Ten times a year we end a towed pipe tool with a rubber disc and a steel plate. Your part joins them to the last hose.

Measure from the plate's front face, forward positive. The disc, 6 mm thick with a 30 mm hole, is squeezed to 5.3 against that face. The plate has a recess 30 mm across and 1 deep, a 15 mm hole in its middle, and four M3 screws on a 20 mm radius at ±80 and ±120° that reach to +9.

The hose is 12 x 21 mm. Its crimped ferrule is 20.9 long, and the last 1.5 mm, toward the disc, closes to a 12.8 bore. A connector socket, 8 x 8 mm, is bonded inside. Its plug has a nose 8 across and 6 long and a flange 17 across and 1.5 thick, and mustn't work loose. If the tail jams, the pull is 3,730 N. Seawater.

The pull, the disc and the plug all meet on one axis, so this is a single turned piece of 316.

A flange 48 mm across backs the disc. It is 3.7 mm thick, from +5.3 to +9, so the screws use its whole thickness as thread. If the disc drags on the plate, the screws share the pull unevenly, since they sit 3.5 mm to one side of the axis and 10 mm to the other: about 1,380 N on each at ±80° and 480 N on each at ±120°. The first is 275 MPa in an M3, so the screws must be A4-70, which yields at 450. A spigot of 29.9 mm centres the disc and enters the plate's recess by 1 mm.

The plug's flange sits in a 17.1 mm seat, 1.5 deep, in the spigot's end. The plate's 15 mm hole is smaller, so the plate traps the plug without a screw of its own.

Forward of the flange is the hose insert: five teeth over 18 mm, a 15 mm shoulder to stop the hose, and a 12.6 mm groove in which the ferrule's lip locks. Where the 8.1 mm socket seat lies under the teeth, 62 mm² carry the pull at 61 MPa.

The part in build123d (millimetres):

```python
"""Tail stem. Holds the bus socket, the connector in the last hose's end; the plate keeps its plug in it.

z = 0 lies 3 mm forward of the plate's front face, and z runs backward: a place in the brief is 3 - z.
"""

from math import cos, radians, sin
from build123d import *

GLUED = 0.1
DISC_T = 6
DISC_HOLE, NIP = 30, 0.7  # the disc's centre hole, and how far the disc is squeezed
WASHER_D = 48
HOSE_BORE = 12
BARB_L = 18
BARB_ROOT = 12
BARB_CREST = 12.8
BARB_TEETH = 5
BARB_PITCH = 3.5
LOCK_D = 15
LOCK_T = 1.4
LOCK_ROOT = 12.6
LOCK_GROOVE = 1.6
BUS_HOLE = 6
BUS_D = 8
BUS_NOSE = 6
BUS_FLANGE = 17
BUS_FLANGE_T = 1.5
BUS_SOCKET = 8
SHOULDER_Z = -6
HUB_Z = DISC_T / 2
PLATE_SCREW_AT = 20
PLATE_SCREW_ANGLES = (80, 120, -120, -80)
PLATE_PILOT = 1
FITTING_L = BARB_L + LOCK_T + LOCK_GROOVE
TAIL_TIP = SHOULDER_Z - FITTING_L
TAIL_PLUG_Z = HUB_Z + PLATE_PILOT - BUS_FLANGE_T


def polar(r, angle, centre=(0, 0)):
    return centre[0] + r * cos(radians(angle)), centre[1] + r * sin(radians(angle))


def corners(profile):
    """A profile of (diameter, z) or (diameter, z, chamfer) as plain (radius, z) corners."""
    plain, out = [Vector(p[0] / 2, p[1]) for p in profile], []
    for k, (given, here) in enumerate(zip(profile, plain)):
        near = (plain[k - 1], plain[(k + 1) % len(plain)])
        out += [here + (n - here).normalized() * given[2] for n in near] if len(given) > 2 else [here]
    return [(p.X, p.Y) for p in out]


def half_section(profile):
    """The face that is revolved about z."""
    return Face(Wire.make_polygon([(r, 0, z) for r, z in corners(profile)]))


def fitting(tip, way):
    """A hose insert from the mouth of its bore backward: teeth, the shoulder that stops the hose, and the groove for the ferrule's lip."""
    tooth = [(BARB_CREST, -1.1), (BARB_CREST, -0.8), (BARB_ROOT, -0.3), (BARB_ROOT, 0)]
    teeth = [(d, z + (k + 1) * BARB_PITCH) for k in range(BARB_TEETH) for d, z in tooth][:-1]
    lock = [(BARB_ROOT, BARB_L), (LOCK_D, BARB_L), (LOCK_D, BARB_L + LOCK_T), (LOCK_ROOT, BARB_L + LOCK_T), (LOCK_ROOT, FITTING_L)]
    return [(BUS_HOLE, tip, 0.5), (HOSE_BORE - 0.4, tip), *[(d, tip + way * z) for d, z in teeth + lock]]


def socket_bore(face):
    """From the face that a bus plug meets, forward to the shoulder of its socket."""
    shoulder = face - BUS_NOSE - BUS_SOCKET
    return [(BUS_D + GLUED, face, 0.5), (BUS_D + GLUED, shoulder), (BUS_HOLE, shoulder)]


PLATE_SCREWS = [polar(PLATE_SCREW_AT, a) for a in PLATE_SCREW_ANGLES]
TAIL_STEM = [*fitting(TAIL_TIP, 1), (WASHER_D, SHOULDER_Z, 0.5), (WASHER_D, NIP - HUB_Z, 0.5), (DISC_HOLE - 0.1, NIP - HUB_Z), (DISC_HOLE - 0.1, HUB_Z + PLATE_PILOT, 0.3),
             (BUS_FLANGE + GLUED, HUB_Z + PLATE_PILOT), (BUS_FLANGE + GLUED, TAIL_PLUG_Z), *socket_bore(TAIL_PLUG_Z)]

with BuildPart() as stem:
    revolve(half_section(TAIL_STEM), Axis.Z)
    with Locations(*PLATE_SCREWS):
        Hole(3 / 2)  # M3

result = stem.part
```
